- Job: the removable rear cover of a robot's hull, which also carries its junction box. 40 a year.
- Datum: middle of the seam with the front lid; x across, y aft, in mm.
- Hull: 354 wide outside, ending at y 660. Foam-topped ledges take M5 screws at x ±165.5, y 50, 230, 430 and 640, and at (0, 648.5).
- Seam: a separate angle, welded under the deck with its back 6 mm behind the seam, reaches forward under the front lid. Its foam presses on both sheets and keeps the rain out.
- Arm cheeks rise flush with the hull's sides from y 522 to 652.
- Two 38 mm actuator tubes pass through at x ±76. Their axes cross between y 63 and 155, leaning 35 to 45 degrees above level. Each has a rubber boot held by four M4 screws, at ±34 and ±104 from (±76, 120).
- Junction box: 280 × 205, centred at y 378, on M4 posts at (±70, 308) and (±120, 463). Inside are a circuit board (holes 100 × 70, centred at (-45, 418)) and a converter (M4 at (65, 385) and (65, 451)). The wiring comes up from the hull.
- Load: electrics under 3 kg. Outdoors, in rain.

The deck has to close the hull, let two moving tubes through, and come off as one piece with its electrics. The load is light, so a flat 3 mm sheet of 5052-H32 does, cut by laser, with the holes for clinched parts drilled afterwards.

It is as wide as the hull and starts 0.5 mm behind the seam. From 6 mm ahead of the arm cheeks it is 1.5 mm narrower on each side, so that it doesn't bind between them.

The actuator slots are 54 × 186 mm. That leaves 8 mm on each side of a 38 mm tube, and covers its slanting section at both ends of the swing. A 220 × 30 mm slot inside the box's outline brings up the wiring.

The holes for boots and converter are 5.4 mm, for clinched M4 nuts, and those for the board are 4.2 mm, for clinched standoffs. Nobody has to hold a nut under the deck. Nine 5.5 mm holes take the M5 screws.

CAD program (CadQuery, mm):

```python
"""Deck. Here y is 20 more than in the brief, so the seam lies at y = 20; z = 0 is the underside."""

import cadquery as cq

HULL_X = 177
HULL_T = 4
LID_T = 3
SEAM_Y = 20
TAIL_Y = 680
INSIDE_X = HULL_X - HULL_T
LEDGE_W = 15
LEDGE_X = INSIDE_X - LEDGE_W / 2
TAIL_LEDGE_Y = TAIL_Y - HULL_T - LEDGE_W / 2
DECK_YS = [70, 250, 450, 660]
DECK_RELIEF = (1.5, 536)
DECK_SCREWS = [(s * LEDGE_X, y) for s in (-1, 1) for y in DECK_YS] + [(0, TAIL_LEDGE_Y)]
BOOT_Y = 140
BOOT_L = 190
BOOT_W = 58
BOOT_WALL = 2
BOOT_SCREWS = [(x, y) for x in (-34, 34) for y in (-104, 104)]
DECK_BOX_Y = 398
DECK_POSTS = [(s * x, y) for s in (-1, 1) for x, y in ((70, -70), (120, 85))]
CONTROL_BOARD = (110, 80)
CONTROL_AT = (-45, 40)
BOARD_EDGE = 5
CONVERTER_AT, CONVERTER_HOLES = (65, 40), 66
SHOULDER_LIFT_X = 76
CLEAR = {3: 3.4, 4: 4.5, 5: 5.5, 6: 6.6, 8: 9, 10: 11, 12: 13}
CLINCH = {3: (4.2, 6.3, 1.5), 4: (5.4, 7.9, 2), 6: (8.7, 11, 4)}  # self-clinching nuts: hole, body, height
SIDES = (-1, 1)


def board_holes(size):
    return [(a * (size[0] / 2 - BOARD_EDGE), b * (size[1] / 2 - BOARD_EDGE)) for a in SIDES for b in SIDES]


def in_box(points, x=0, y=0):
    return [(a + x, b + y + DECK_BOX_Y) for a, b in points]


deck = (
    cq.Workplane("XY")
    .polyline([
        (-HULL_X, SEAM_Y + 0.5),
        (HULL_X, SEAM_Y + 0.5),
        (HULL_X, DECK_RELIEF[1]),
        (HULL_X - DECK_RELIEF[0], DECK_RELIEF[1]),
        (HULL_X - DECK_RELIEF[0], TAIL_Y),
        (-HULL_X + DECK_RELIEF[0], TAIL_Y),
        (-HULL_X + DECK_RELIEF[0], DECK_RELIEF[1]),
        (-HULL_X, DECK_RELIEF[1]),
    ])
    .close()
    .extrude(LID_T)
    .pushPoints(DECK_SCREWS)
    .circle(CLEAR[5] / 2)
    .cutBlind(LID_T)
    .pushPoints([(s * SHOULDER_LIFT_X, BOOT_Y) for s in SIDES])
    .slot2D(BOOT_L - 2 * BOOT_WALL, BOOT_W - 2 * BOOT_WALL, 90)
    .cutBlind(LID_T)
    .pushPoints([(s * SHOULDER_LIFT_X + x, BOOT_Y + y) for s in SIDES for x, y in BOOT_SCREWS])
    .circle(CLINCH[4][0] / 2)
    .cutBlind(LID_T)
    .pushPoints(in_box(DECK_POSTS))
    .circle(CLEAR[4] / 2)
    .cutBlind(LID_T)
    .pushPoints(in_box([(0, s * CONVERTER_HOLES / 2) for s in SIDES], *CONVERTER_AT))
    .circle(CLINCH[4][0] / 2)
    .cutBlind(LID_T)
    .pushPoints(in_box(board_holes(CONTROL_BOARD), *CONTROL_AT))
    .circle(4.2 / 2)
    .cutBlind(LID_T)
    .pushPoints(in_box([(0, -28)]))
    .slot2D(190 + 30, 30)  # the harness comes up here
    .cutBlind(LID_T)
)

result = deck
```
